In a robot vacuum cleaner's head, this gear turns the bristle brush. The owner pulls the brush out to clean it, so the drive must let go without tools. Measure along the axis from the inner end of its bronze bush, in mm.
- Bush: 10 bore, from 0 to 8.
- Second bearing: a 5.2 hole through the case's lid and its 8.3 boss, from 17.6 to 21.3.
- Driven by a 14-tooth gear, module 0.8, no profile shift, 16.8 away, in the layer from 8.3 to 13.3.
- The brush ends in a 5.6 square with rounded corners, which enters 4 deep from the bush's side. It must slip in by hand, slightly askew.
- Torque 0.07 N m running, about 0.36 N m when the brush jams. About 900 rpm.
- Greased; some dust. 500,000 a year.

A spacing of 16.8 mm with a 14-tooth driver of module 0.8 leaves 28 teeth. Acetal runs well against the bush and the other gear, and one moulding gives teeth, hub and socket, all formed in the core.

The teeth are 5 mm wide. In a jam they carry 0.36/0.0112 = 32 N, about 23 MPa at a form factor of 0.35, well under acetal's yield.

The hub starts at 9.85 mm and runs the length of the bush. Inside it is a square socket of 6 mm, 0.4 mm wider than the brush's end, so the brush goes in by hand and bears a little misalignment. Rounded corners leave about 1 mm of wall at the hub's thinnest place. A 5 mm stub on the other side runs in the lid, so the gear is held at both ends and doesn't tip under its tooth load. A ring-shaped recess and a 2 mm hole keep the moulding from getting thick round the stub.

With a plain stub, nothing would keep the gear from sliding toward the lid. Its face lies at 13.3 and the lid's boss begins at 17.6, so the lid would let it move 4.3 mm, enough to draw the socket off the brush's 4 mm end and leave the teeth 0.7 mm of overlap. So the stub has a shoulder 7 mm across, from 13.3 to 17.3, which stops 0.3 mm short of the boss.

The model, in build123d:

```python
"""Bristle gear, along z toward the lid. The bush's inner end lies at z = -6."""

import math
from build123d import *

def polar(r, bearing, about=(0, 0)):
    """A point at a bearing from +y, clockwise."""
    return about[0] + r * math.sin(math.radians(bearing)), about[1] + r * math.cos(math.radians(bearing))


DRAFT = 0.55
BACKLASH = 0.14
HEAD_X = 86
BRUSH_STAGES = [(0.8, 14, 18), (0.8, 18, 14), (0.8, 14, 14), (0.8, 14, 28)]
HEAD_PLANES = [(88.3, 93.3), (93.7, 97.7)]
HEAD_LID = 99.5
SOCKET_X = 80
GEAR_BUSH = (10, 12, 8)
BRUSH_SQUARE = 5.6


def rects(w, h, *points, r=0, turn=0):
    with BuildSketch() as s:
        with Locations(*(points or [(0, 0)])):
            if r:
                RectangleRounded(w, h, r, rotation=turn)
            else:
                Rectangle(w, h, rotation=turn)
    return s.sketch


def discs(d, *points):
    with BuildSketch() as s:
        with Locations(*(points or [(0, 0)])):
            Circle(d / 2)
    return s.sketch


def rings(outer, inner, *points):
    return discs(outer, *points) - discs(inner, *points)


def teeth(module, count, shift=0):
    """A spur gear of 20 degrees pressure angle, with a tooth on +x."""
    pitch, pressure = module * count / 2, math.radians(20)
    base, root, tip = pitch * math.cos(pressure), pitch + module * (shift - 1.25), pitch + module * (shift + 1)
    involute = lambda a: math.tan(a) - a
    thick = module * (math.pi / 2 + 2 * shift * math.tan(pressure)) - BACKLASH / 2
    half = lambda r: math.degrees(thick / (2 * pitch) + involute(pressure) - involute(math.acos(min(base / r, 1))))
    start = base if base > root + 0.1 * module else root
    edges = []
    for k in range(count):
        at = lambda r, side, step=0: polar(r, 90 + (k + step) * 360 / count + side * half(r))
        for side in (-1, 1):
            edges.append(Edge.make_three_point_arc(at(start, side), at(0.55 * start + 0.45 * tip, side), at(tip, side)))
            if start > root:
                edges.append(Edge.make_line(at(root, side), at(start, side)))
        edges += [Edge.make_line(at(tip, -1), at(tip, 1)), Edge.make_line(at(root, 1), at(root, -1, 1))]
    with BuildSketch() as s:
        make_face(edges)
    return s.sketch


def level(along, at):
    return {"X": Plane.YZ.offset(at), "Y": Plane.XZ.offset(-at), "Z": Plane.XY.offset(at)}[along]


def prism(sketch, start, end, along="Z", draft=None):
    """A sketch extruded from start to end. Over 3 mm it narrows by the draft; a negative draft widens it."""
    draft = DRAFT * (abs(end - start) > 3.001) if draft is None else draft
    plane = level(along, start)
    way = level(along, end).origin - plane.origin
    solids = []
    for face in sketch.faces():
        solid = Solid.extrude(plane.location * face, way)
        if draft:
            flanks = [f for f in solid.faces() if abs(f.normal_at().dot(plane.z_dir)) < 0.5]
            solid = solid.draft(flanks, Plane(plane.origin, z_dir=way), draft)
        solids.append(solid)
    return Part(solids)


def pad(sketch, root, tip, along="Z", draft=None):
    add(prism(sketch, root, tip, along, draft))


def pocket(sketch, mouth, floor, along="Z", draft=None):
    add(prism(sketch, mouth, floor, along, draft), mode=Mode.SUBTRACT)


def window(sketch, start, end, along="Z"):
    """A cut without draft, through a thin wall or for a pin."""
    pocket(sketch, start, end, along, 0)


stage = BRUSH_STAGES[3]
stub = True

z0, z1 = [x - HEAD_X for x in HEAD_PLANES[0]]
mouth = SOCKET_X - HEAD_X
with BuildPart() as p:
    pad(teeth(stage[0], stage[2]), z0, z1, draft=0)
    pad(discs(GEAR_BUSH[0] - 0.15), z0, mouth)
    pocket(rects(BRUSH_SQUARE + 0.4, BRUSH_SQUARE + 0.4, r=1), mouth, z1 - 2.4)
    if stub:
        window(rings(16.5, 9.5), z1, z1 - 2.4)
        pad(discs(5), z1, HEAD_LID - HEAD_X + 1.5)
        pad(discs(7), z1, HEAD_PLANES[1][1] - HEAD_X - 0.4)  # shoulder, 0.3 short of the lid's boss
        window(discs(2), HEAD_LID - HEAD_X + 1.5, z1 - 2.4)

result = p.part
```
